- Holds a lithium pouch cell in a closed plastic battery box and cushions it from knocks.
- The cell is 25 × 50 × 9 mm and weighs 21 g. Its long edges are rounded by 1.5 mm, so its flat underside is 22 mm wide.
- Taking the box's floor as datum, the lid's inside is 11.85 mm above it. A film sensor 0.5 mm thick lies on top of the cell.
- The cell must be free to swell with age: keep at least 0.5 mm above the sensor.
- The box may fall 1 m with the aircraft, and it warms up in use.
- Nothing may press on the cell's edges.
- Quantity: 200,000 a year.

A pouch has no hard case, so it should be held over a broad area and never at its edges. I use foam with adhesive on both faces, die cut from sheet; it fixes and cushions the cell in one piece.

The height sets the thickness. Of the 11.85 mm, cell and sensor take 9.5 mm. A pad of 1.5 mm leaves 0.85 mm above the sensor for swelling, more than the 0.5 mm asked.

In plan it measures 20 × 44 mm. That stays 1 mm inside the flat of the underside on each long side and 3 mm short of each end, so the foam never bears on a rounded edge or an end seam. The area of about 880 mm² spreads the 21 g cell's load in a fall. The corners are rounded to 1 mm.

CAD program (CadQuery, mm):

```python
"""Cell pad."""

import cadquery as cq

CELL_PAD = 1.5

length, width, thickness = 20, 44, CELL_PAD

result = (
    cq.Workplane("XY")
    .box(length, width, thickness, centered=(True, True, False))
    .edges("|Z")
    .fillet(1)
)
```
